- Two facing plates close under the bead of a glass bottle and hold it against the push on its cap. Each carries up to 800 N, and 1550 N at overload.
- Datum: the bottle's axis.
- Necks: about 26 mm across under the bead; other bottles about 29 mm. The same plate must serve both, changed by hand without tools.
- Holder: a plastic slot, 39.8 mm wide and 3.24 mm high, open toward the bottle and closed 31.5 mm from the axis. Two ribs in its roof stand up to 0.45 mm proud.
- The slot's floor is cut away within 17 mm of the axis.
- The plates must not touch each other when shut, and must not bite a neck that they meet while closing.
- Wet use.
- 200,000 a year.

Hard glass bears on a narrow edge, so the plate is C45, blanked from strip, hardened, tumbled and nickel plated to 3.04 mm. One thickness and rounded corners suit a single blanking stroke.

It has a notch at each end, 26.2 and 29.5 mm in diameter, and turns round to change over. At 30.5 mm long it stops 1 mm short of the axis, so the pair stands 2 mm apart.

Between the notches only 4.35 mm of steel remains. Each notch is therefore centred 0.15 mm behind the axis, and the bead bears on the flanks instead of this waist. The tips flare by 28°, which opens the small notch to about 29 mm at its mouth and keeps points off the neck.

The small notch overhangs the slot's floor by 3.8 mm, and the load falls on its flanks. I estimate up to 460 MPa there in use and 900 MPa at overload, which is why the steel is hardened; a test must confirm it.

The model, in CadQuery:

```python
"""Neck plate. Its end with the small notch lies on x = 0, its underside on z = 0. With that end in use,
the bottle's axis stands at x = -1, y = 0."""

from math import cos, radians, sin, tan
import cadquery as cq

PIVOT_X = 8.5                                # from the bottle's axis to the rivet on which the holder swings
NECK_D, NECK_FLARE = (26.2, 29.5), 28        # of the notches; degrees by which the tips open
NOTCH_BACK = 0.15                            # off the axis: the bead bears on the flanks, not on the waist
PLATE_X = -7.5                               # the plate's end, from that rivet
PLATE_L = 30.5
PLATE_W = 39.6
PLATE_T = 3.04
PLATE_R = 1.5


def polar(r, angle):
    return r * cos(radians(angle)), r * sin(radians(angle))


NOTCH_X = -PIVOT_X - PLATE_X + NOTCH_BACK    # centre of a notch, from the plate's end

plate = cq.Workplane("XY").box(PLATE_L, PLATE_W, PLATE_T, centered=(False, True, False))
for end, inward, neck in zip((0, PLATE_L), (1, -1), NECK_D):
    r = neck / 2
    x, y = polar(r, 90 - NECK_FLARE)
    mouth = y + x * tan(radians(NECK_FLARE))
    notch = (
        cq.Workplane("XY", origin=(end + inward * NOTCH_X, 0, 0))
        .moveTo(0, mouth)
        .lineTo(inward * x, y)
        .threePointArc((inward * r, 0), (inward * x, -y))
        .lineTo(0, -mouth)
        .close()
        .extrude(PLATE_T)
    )
    plate = plate.cut(notch)

plate = plate.edges("|Z and (<X or >X)").fillet(PLATE_R)

result = plate
```
